An encoder rides on the end of a motor shaft with its own bearings. Its frame must not turn with the shaft, yet has to follow the shaft's small movements. This part links that frame to the motor housing.

- Encoder frame: two M3 screws, 19 mm either side of the axis.
- Housing: two M3 screws, 26.5 mm either side of the axis, at right angles to the first pair. The two pairs of seats face each other across this part's own thickness.
- A bearing neck of 28.4 mm passes through the middle.
- Room: 64.5 mm across.
- Movement: about 0.1 mm along the axis from heat, and a few hundredths aside.
- Stiff against turning, soft in the other directions, without play.
- Clean and dry, about 85 °C.
- 20,000 a year.

Any joint that slides would have play, so the part is one flat spring, stamped from 0.3 mm stainless 301 strip.

A ring of 63 mm lies between two pairs of lugs. Each lug hangs on two links 1 mm wide, which run at right angles to its radius. When the frame tries to turn, the links are pulled lengthwise, where they are stiff. When the shaft moves aside, one pair bends in the plane; when it moves along, all of them bend across their 0.3 mm.

The free links are about 10.5 mm long at the housing lugs and 11.5 mm at the frame lugs. With a rigid ring they would give some 8 N/mm along the axis. The ring is as thin as the links and bends with them, which leaves roughly 2 N/mm, so 0.1 mm of growth loads the encoder's bearings with about 0.2 N, and in no case with more than 0.8 N. The central window is 30 mm wide and clears the neck. Corners have a 0.3 mm radius against cracks.

The part in FreeCAD (millimetres):

```python
"""Tether. A ring, stiff in its plane, between two pairs of lugs, each on two thin links: those on X go to the housing, those on Y to the encoder's frame.
The links bend when the shaft moves aside or along, but are pulled lengthwise when the frame tries to turn."""

import FreeCAD as App
import Part
from FreeCAD import Vector

TETHER_R = 26.5
BOSS_D = 7
TETHER_D, TETHER_T, TETHER_LUG_R, TETHER_HOLE, LINK_W, LINK_REACH, LUG_ROOM, LINK_ROOT_R = 63, 0.3, 19, 3.2, 1, 15, 4.5, 0.3


def circle_of(r, angles):
    """Places on a circle, each with its X pointing outward."""
    return [App.Placement(Vector(0, 0, 0), App.Rotation(Vector(0, 0, 1), a))
            * App.Placement(Vector(r, 0, 0), App.Rotation()) for a in angles]


lugs = circle_of(TETHER_R, (0, 180)) + circle_of(TETHER_LUG_R, (90, 270))

# ring, with a window for the lugs on Y and room at the sides for those on X
window_y = TETHER_LUG_R + LUG_ROOM
window = Part.makeBox(2 * LINK_REACH, 2 * window_y, TETHER_T, Vector(-LINK_REACH, -window_y, 0))
side_y = LINK_REACH - LINK_W
sides = [Part.makeBox(TETHER_R, 2 * side_y, TETHER_T, Vector(x, -side_y, 0))
         for x in (TETHER_R - LUG_ROOM, LUG_ROOM - 2 * TETHER_R)]
ring = Part.makeCylinder(TETHER_D / 2, TETHER_T).cut([window] + sides)

# lug on its two links; the boss is turned so that its seam lies inside a link
link = Part.makeBox(LINK_W, 2 * LINK_REACH, TETHER_T, Vector(-LINK_W / 2, -LINK_REACH, 0))
boss = Part.makeCylinder(BOSS_D / 2, TETHER_T).rotated(Vector(0, 0, 0), Vector(0, 0, 1), 90)
lug = link.fuse(boss).removeSplitter()
tether = ring.fuse([lug.transformed(place.toMatrix()) for place in lugs]).removeSplitter()

# all upright edges, except any on the axes
corners = [e for e in tether.Edges
           if e.BoundBox.ZLength > TETHER_T / 2 and abs(e.CenterOfMass.x * e.CenterOfMass.y) > 1]
tether = tether.makeFillet(LINK_ROOT_R, corners)

tether = tether.cut([Part.makeCylinder(TETHER_HOLE / 2, TETHER_T, place.Base) for place in lugs])

result = tether
Part.show(result)
```
